- Roof and walls of the battery bay under a drone. It also takes the landing legs.
- Datum: the drone's axis, z = 0 at the bay's underside, nose toward -y.
- Frame above, at z = 78: M4 standoffs at (±103.6, ±77.4), (±77.4, 103.6) and (-13, ±56).
- Legs: four sockets on the faces x = ±118, each with M4 screws at y/z 44/28, 14/65 and 74/65, mirrored fore and aft. They are fitted from outside.
- Floor, from below: M4 screws at z = 13; on the sides at y = -109 and 0, on the rear face (y = 110.5) at x = ±50 and ±86.
- Roof: power sockets 27 x 13 at (±45, -109), their screws 20.5 each side; a 16 mm grommet at (14, 74); a plug's M3 screws at (14, -56) and (14, -48).
- Rear: a 12 mm button at x = -14, z = 14; a release lever at x = 22.5, z = 30 to 45.
- Two warm packs slide in from the front.
- Landing: 290 N a leg, or 440 N on one side. 30 a year.

The packs need the whole front, so this is a box with one side missing, and it would rack when one side lands first. The rear wall has to brace it. I bend roof, two sides and rear wall from one 1.5 mm sheet of 5052, which takes the bends without cracking. Powder coat protects it.

- The leg screws come from outside, so the sides have 5.4 mm holes for self-clinching M4 nuts. Nobody has to reach behind the packs.
- The two rear standoff holes lie 6.9 mm from the rear face, and their edges under 2 mm from the bend. Cut flat, they would be drawn oval, so they are drilled after bending.
- Six upright slots, 38 x 7 mm, let warm air out behind the packs. The wall stays whole above and below them.
- A slot of 22 x 7 mm lets the release lever move.

For a landing on one side I estimate 140 MPa beside a roof screw, against a yield near 190 MPa. That is to be tested.

The model, in build123d:

```python
"""Bay hood."""

from build123d import *

ARM_ANGLES = (45, 135, 225, 315)  # the last two are the front arms
BLOCK_STATIONS = (100, 128)
BLOCK_SCREW_Y = 18.5
M3_CLEAR = 3.4
M4_CLEAR = 4.5
CLINCH_HOLE = 5.4
SOCKET_SCREWS = ((44, 28), (14, 65), (74, 65))  # y, and height over the bay's underside
BAY_H = 78
BAY_HALF = 118
BAY_FRONT = -120
BAY_REAR = 110.5
BAY_T = 1.5
BAY_VENTS, BAY_VENT_Z = (40, 51, 62), 47
KEEL_X = 0
KEEL_RIVET_X = -13
FLOOR_SCREW_Z = 13
SIDE_SCREW_YS = (-109, 0)
REAR_TAB_X = 68
REAR_SCREW_PITCH = 36
KEEL_HANGER_Y = 56
QS8 = (27, 13)
QS8_AT = (45, -109)
QS8_SCREW = 20.5
LATCH_PLUG_AT = (14, -68)
LATCH_SOCKET_SCREWS = (12, 20)
ARMING_AT, ARMING_D, LEAD_HOLE, LEAD_HOLE_D = (-14, 14), 12, (14, 74), 16  # the button lies 40 under the lower blades
LATCH_Z = 42
PIVOT_L = 20
PIVOT_WASHER = (15, 1)
LINK_PIN_L = 3
LINK_X = KEEL_X + PIVOT_WASHER[1] + PIVOT_L  # just inside the release lever
TAIL_SLOT = (22, 7)
HANG = (Align.CENTER, Align.CENTER, Align.MAX)
SIDES = (1, -1)
CORNERS = ((1, 1), (-1, 1), (-1, -1), (1, -1))


def four(x, y):
    return [(i * x, j * y) for i, j in CORNERS]


def aim(point, way):
    """A place whose z points that way."""
    return Plane(origin=point, z_dir=way).location


def outline(points, plane=Plane.XZ):
    """A face from its corners; a corner with a third number is rounded to that radius."""
    with BuildSketch(plane) as sketch:
        with BuildLine():
            Polyline(*[p[:2] for p in points], close=True)
        make_face()
        for p in points:
            if len(p) > 2:
                fillet(sketch.vertices().sort_by_distance((*p[:2], 0))[0], p[2])
    return sketch.sketch


HANGER_X, HANGER_Y, _ = Vector(BLOCK_STATIONS[1], -BLOCK_SCREW_Y).rotate(Axis.Z, ARM_ANGLES[0])
HANGERS = four(HANGER_X, HANGER_Y) + [(s * HANGER_Y, HANGER_X) for s in SIDES] + [(KEEL_RIVET_X, s * KEEL_HANGER_Y) for s in SIDES]  # at the bay's side walls, at its rear wall, near its middle


def fold(points, t, plane):
    """The section of a sheet whose one face runs through square corners; the metal lies to its left, and bends have an inner radius of t."""
    ways = [(Vector(b) - Vector(a)).normalized() for a, b in zip(points, points[1:])]
    left = [Vector(-w.Y, w.X) * t for w in ways]
    near, far = [points[0]], [tuple(Vector(points[0]) + left[0])[:2]]
    for k, p in enumerate(points[1:-1]):
        outside = ways[k].cross(ways[k + 1]).Z > 0
        near.append((*p, t * (1 + outside)))
        far.append((*tuple(Vector(p) + left[k] + left[k + 1])[:2], t * (2 - outside)))
    return outline([*near, points[-1], tuple(Vector(points[-1]) + left[-1])[:2], *far[::-1]], plane)


def at_y(y):
    return Plane.XZ.offset(-y)


def pierce(places, d, depth):
    """Holes that enter at each place against its z."""
    with BuildPart() as holes:
        with Locations(*places):
            Cylinder(d / 2, depth, align=HANG)
    return holes.part


SOCKET_PLACES = [aim((i * BAY_HALF, j * y, z), (i, 0, 0)) for i, j in CORNERS for y, z in SOCKET_SCREWS]
REAR_SCREWS = [aim((i * REAR_TAB_X + j * REAR_SCREW_PITCH / 2, BAY_REAR, FLOOR_SCREW_Z), (0, 1, 0)) for i, j in CORNERS]
FLOOR_SCREWS = [aim((s * BAY_HALF, y, FLOOR_SCREW_Z), (s, 0, 0)) for s in SIDES for y in SIDE_SCREW_YS] + REAR_SCREWS
HANGER_PLACES = [Pos(x, y, BAY_H) for x, y in HANGERS]
QS8_PLACES = [Pos(s * QS8_AT[0], QS8_AT[1], BAY_H) for s in SIDES]
QS8_SCREWS = [p * Pos(s * QS8_SCREW, 0) for p in QS8_PLACES for s in SIDES]
LATCH_SOCKET_PLACE = Pos(*LATCH_PLUG_AT, BAY_H - BAY_T)
LATCH_SOCKET_FIXINGS = [LATCH_SOCKET_PLACE * Pos(0, y, BAY_T) for y in LATCH_SOCKET_SCREWS]
ARMING_PLACE = aim((ARMING_AT[0], BAY_REAR, ARMING_AT[1]), (0, 1, 0))

bend = BAY_REAR - 2 * BAY_T
with BuildPart() as hood:
    extrude(fold([(BAY_HALF, 0), (BAY_HALF, BAY_H), (-BAY_HALF, BAY_H), (-BAY_HALF, 0)], BAY_T, at_y(BAY_FRONT)), bend - BAY_FRONT, dir=(0, 1, 0))
    extrude(fold([(BAY_REAR, 0), (BAY_REAR, BAY_H), (bend - 2, BAY_H)], BAY_T, Plane.YZ), BAY_HALF - 4, both=True)
    with BuildSketch(Plane.XY.offset(BAY_H)):
        with Locations(*[(s * QS8_AT[0], QS8_AT[1]) for s in SIDES]):
            RectangleRounded(QS8[0] + 0.5, QS8[1] + 0.5, 1)
        with Locations(LEAD_HOLE):
            Circle(LEAD_HOLE_D / 2)
    extrude(amount=-BAY_T, mode=Mode.SUBTRACT)
    with BuildSketch(at_y(BAY_REAR)):  # vents behind the packs
        with Locations(*[(s * x, BAY_VENT_Z) for s in SIDES for x in BAY_VENTS]):
            SlotOverall(38, 7, rotation=90)
        with Locations((LINK_X + LINK_PIN_L / 2, LATCH_Z - 4)):
            SlotOverall(*TAIL_SLOT, rotation=90)
    extrude(amount=BAY_T, mode=Mode.SUBTRACT)
    for places, d in ((SOCKET_PLACES, CLINCH_HOLE), (FLOOR_SCREWS + HANGER_PLACES, M4_CLEAR), (QS8_SCREWS + LATCH_SOCKET_FIXINGS, M3_CLEAR), ([ARMING_PLACE], ARMING_D + 0.2)):
        add(pierce(places, d, BAY_T), mode=Mode.SUBTRACT)

result = hood.part
```
